An overhead trolley runs on the lower flange of an IPE 120 beam. Its side plates are screwed to blocks on the frame, and this piece sits between block and plate to suit the flange's real width.

- Flange width: 63 to 68 mm, measured on each beam.
- The block's face is 62 x 40 mm and stands 50 mm from the beam's middle.
- The guide rollers' running line lies 19.5 mm inboard of the side plate's inner face. It should clear the flange edge by 0.5 mm.
- From the middle of the block's face: two M10 screws at 16 mm left and right, and two 8 mm dowels at 12 mm above and below. The dowels carry the wheel load.
- The dowel holes are reamed in plate and block at assembly.
- Indoors, dusty. Twelve a year.

The thickness follows from the flange: half its width, plus 0.5 and 19.5, less 50. A 63 mm flange needs 1.5 mm, a 64 mm one 2 mm and a 68 mm one 4 mm. These are sheet thicknesses, so I make one outline and have it laser-cut from whichever sheet suits the measured beam. Galvanised sheet needs no paint, which would add to the thickness.

The outline covers the block's whole 62 x 40 mm face, so the screws clamp over the full area, and the corners have a 2 mm radius. The screw holes are 11 mm. The dowel holes are 9 mm, which keeps the shim out of the fit: the reamer passes it without touching, and the 8 mm dowels bear only in plate and block.

The model, in CadQuery:

```python
"""Cheek shim."""

import cadquery as cq

CLEAR = {3: 3.4, 4: 4.5, 5: 5.5, 6: 6.6, 8: 9, 10: 11}

SHIM_T = 2  # cut from sheet 1.5 to 4 thick, to suit a flange 63 to 68 wide (EN 10034)
SPACER_L, SPACER_H, SPACER_PITCH = 62, 40, 32
CHEEK_DOWEL_Z = 12

shim = (
    cq.Workplane("XY")
    .box(SPACER_L, SPACER_H, SHIM_T, centered=(True, True, False))
    .edges("|Z")
    .fillet(2)
    .faces(">Z")
    .workplane(origin=(0, 0, SHIM_T))
    .pushPoints([(k * SPACER_PITCH / 2, 0) for k in (-1, 1)])
    .hole(CLEAR[10])
    .faces(">Z")
    .workplane(origin=(0, 0, SHIM_T))
    .pushPoints([(0, k * CHEEK_DOWEL_Z) for k in (-1, 1)])
    .hole(CLEAR[8])
)

result = shim
```
